All of a battery's current, 20 A, has to get from a thin nickel strip on the face of a cell block to a main wire at its side. This conductor does that; 60,000 a year.

Origin: middle of the cell row, on the strip's outer face, z outward. The land for the conductor runs from x = -34.3 to 34.3 and from y = 4.5 to 9. Plastic lips beside it rise to z = 1.3 and carry a cover, which must not touch the conductor.

The holder's side is at x = 40.8. It has a notch there, 0.7 mm deep and 5.1 mm wide, centred on y = 6.75. The holder ends at z = -7.2. Beyond that the wire is soldered on from outside, lying parallel to z. Its conductor is 1.9 mm thick, 3.7 mm over the insulation, and a cover board at x = 43.8 limits its room.

Copper is the choice because the full current runs lengthwise here. A section of 4.5 x 0.8 mm gives 20 / 3.6 = 5.6 A/mm². At 0.8 mm the bar stays 0.5 mm below the lips, so a flat cover does not rest on it.

The width equals the land, so blanks are sheared from 4.5 mm strip without scrap. One bend turns the end down the holder's side, with an inside radius of one thickness. Tumbling takes off the burrs and tinning prepares the bar for solder along its whole length.

The leg is 16 mm long and reaches 8.8 mm past the holder, enough for a wire lying along it. It sits in the notch with its outer face at x = 41.0. From there 0.95 mm to the wire's centre and 1.85 mm to the outside of its insulation come to exactly 43.8 mm. A leg lying outside the holder's edge would push the wire into the board.

The part in CadQuery (millimetres):

```python
"""Bus bar. Its centreline lies in y = 0 here, which is y = 6.75 from the middle of the cell row; x and z are the brief's."""

import cadquery as cq

COLUMNS = 4
PITCH = 20.2
POCKET_D = 18.6
HOLDER_WALL = 1.2
HOLDER_W = (COLUMNS - 1) * PITCH + POCKET_D + 2 * HOLDER_WALL
RAIL_W = 8
RAIL_L = (COLUMNS - 1) * PITCH + RAIL_W
BUS_W = 4.5
BUS_T = 0.8
BUS_TAB_L = 16
BUS_SINK = 0.6
BUS_FROM = -RAIL_L / 2
BUS_X = HOLDER_W / 2 - BUS_SINK
start = BUS_FROM
fold = BUS_X
length = BUS_TAB_L
width = BUS_W
thickness = BUS_T
radius = BUS_T

result = (
    cq.Workplane("XZ")
    .moveTo(start, 0)
    .lineTo(fold - radius, 0)
    .tangentArcPoint((fold, -radius), relative=False)
    .lineTo(fold, -length)
    .lineTo(fold + thickness, -length)
    .lineTo(fold + thickness, -radius)
    .tangentArcPoint((fold - radius, thickness), relative=False)
    .lineTo(start, thickness)
    .close()
    .extrude(width / 2, both=True)
)
```
